Two copies of this gear carry the drive of a small solar toy back and forth between two parallel 2.0 mm steel shafts, 11.0 mm apart; each runs loose on its shaft, one at about 594 rpm and the other at 132. Each has 4.4 mm of room along the shaft, and measured from the input end of that room the driving pinion (8 teeth, module 0.5, 20 degrees, shifted out by half a module, tip 5.4 mm) covers at least the first 1.4 mm, while the driven wheel (36 teeth, shifted in by half a module, 1.2 mm wide) lies at 3.0 to 4.2 mm in one place and at 2.0 to 3.2 mm in the other. A stalled motor puts 1.4 N on the driven wheel's teeth, there is no lubrication, and 400,000 gears are needed a year.

The shaft distance sets the large wheel: 2 x 11 / 0.5 - 8 = 36 teeth, so each stage gives 4.5 to 1. The small pinion has to fit the 36-tooth wheel at the same distance, so it has 8 teeth. Shifting it out by half a module removes most of the undercut that so few teeth would have.

One shape serves both places. The wheel is 1.2 mm wide and stays within the driver's 1.4. The pinion is 3.0 long, so it covers the driven wheel in either position. Together they take 4.2 of the 4.4 mm, which leaves 0.1 at each face.

I mould it in acetal, which runs dry on steel. The 2.1 mm bore gives 0.1 of play and has a lead-in at its mouth. Backlash of 0.1 comes off the wheel's teeth. With the shifts this leaves them 0.50 thick at the pitch circle against the pinion's 0.97, so they are the weaker ones, but on this gear they carry only 1.4 / 4.5 = 0.3 N. At 1.4 N, with a form factor of 0.25, a pinion tooth sees 1.4 / (1.2 x 0.5 x 0.25) = 9 MPa; at 0.3 N, with a factor of 0.14, a wheel tooth sees 0.3 / (1.2 x 0.5 x 0.14) = 4 MPa. Acetal carries both easily.

The model, in build123d:

```python
"""Compound gear. x runs along the shaft from the wheel's outer face, which stands 0.1 from the input end of the gear's room."""

import math
from build123d import *

LEAD = 0.3  # lead-in of the bore, at the wheel's outer face
MODULE = 0.5
PRESSURE_ANGLE = 20
BACKLASH = 0.1  # comes off the wheels' teeth
PINION_TEETH = 8
WHEEL_TEETH = 36
SHIFT = 0.5
PINION_D = 5.4
WHEEL_D = 18.6
GEAR_FACE = 1.2
PINION_FACE = 3.0
SHAFT_D, BEARING_PLAY = 2.0, 0.1  # the gear runs loose on its shaft with this play, on the diameter
SIDE = Plane.YZ


def slope(degrees):
    return math.tan(math.radians(degrees))


def polar(radius, degrees, centre=(0, 0)):
    return centre[0] + radius * math.cos(math.radians(degrees)), centre[1] + radius * math.sin(math.radians(degrees))


def outline(points, plane, height=0.0):
    """A sketch through points (u, v) or (u, v, corner radius), at that height above the plane."""
    corners, turns = [plane.from_local_coords((p[0], p[1], height)) for p in points], []
    for k, corner in enumerate(corners):
        a, b = (corners[k - 1] - corner).normalized(), (corners[(k + 1) % len(corners)] - corner).normalized()
        radius, half = points[k][2] if len(points[k]) > 2 else 0, math.acos(a.dot(b)) / 2
        reach = radius / math.tan(half)
        turns.append((corner + a * reach, corner + (a + b).normalized() * (radius / math.sin(half) - radius), corner + b * reach))
    edges = []
    for turn, following in zip(turns, turns[1:] + turns[:1]):
        if (turn[0] - turn[2]).length > 1e-6:
            edges.append(Edge.make_three_point_arc(*turn))
        edges.append(Edge.make_line(turn[2], following[0]))
    return Face(Wire(edges))


def lathe(profile, at=(0, 0), plane=SIDE, mode=Mode.ADD):
    """Revolves a profile of (radius, height) about the plane's normal through at."""
    centre = plane.from_local_coords(at)
    return revolve(outline(profile, Plane(centre, plane.x_dir, -plane.y_dir)), Axis(centre, plane.z_dir), mode=mode)


def hole(at, d, mouth, floor, plane=SIDE, draft=0.0, lead=0.0):
    """A round hole of diameter d at its floor, with a lead-in at its mouth."""
    way, wide = math.copysign(1, floor - mouth), d / 2 + abs(floor - mouth) * slope(draft)
    rim = [(wide + lead, mouth), (wide, mouth + way * lead)] if lead else [(wide, mouth)]
    return lathe([(0, mouth), *rim, (d / 2, floor), (0, floor)], at, plane, Mode.SUBTRACT)


def gear_sketch(teeth, shift, tip_d, plane, height, backlash=0.0):
    """Involute teeth, the first on the plane's u axis."""
    alpha = math.radians(PRESSURE_ANGLE)
    pitch = MODULE * teeth / 2
    base, root = pitch * math.cos(alpha), pitch - MODULE * (1.25 - shift)
    thick = MODULE * (math.pi / 2 + 2 * shift * math.tan(alpha)) - backlash

    def flank(radius, tooth, hand):
        roll = math.acos(min(base / radius, 1))
        half = thick / (2 * pitch) + math.tan(alpha) - alpha - math.tan(roll) + roll
        return plane.from_local_coords((*polar(radius, 360 * tooth / teeth + hand * math.degrees(half)), height))

    low, edges = max(base, root), []
    radii = [low, (low + tip_d / 2) / 2, tip_d / 2]
    for k in range(teeth):
        edges += [Edge.make_line(flank(root, k, -1), flank(low, k, -1))] if low > root else []
        edges.append(Edge.make_three_point_arc(*(flank(r, k, -1) for r in radii)))
        edges.append(Edge.make_line(flank(tip_d / 2, k, -1), flank(tip_d / 2, k, 1)))
        edges.append(Edge.make_three_point_arc(*(flank(r, k, 1) for r in reversed(radii))))
        edges += [Edge.make_line(flank(low, k, 1), flank(root, k, 1))] if low > root else []
        edges.append(Edge.make_line(flank(root, k, 1), flank(root, k + 1, -1)))
    return Face(Wire(edges))


with BuildPart() as gear:
    extrude(gear_sketch(WHEEL_TEETH, -SHIFT, WHEEL_D, SIDE, 0, BACKLASH), amount=GEAR_FACE)
    extrude(gear_sketch(PINION_TEETH, SHIFT, PINION_D, SIDE, GEAR_FACE), amount=PINION_FACE)
    hole((0, 0), SHAFT_D + BEARING_PLAY, 0, GEAR_FACE + PINION_FACE, lead=LEAD)

result = gear.part
```
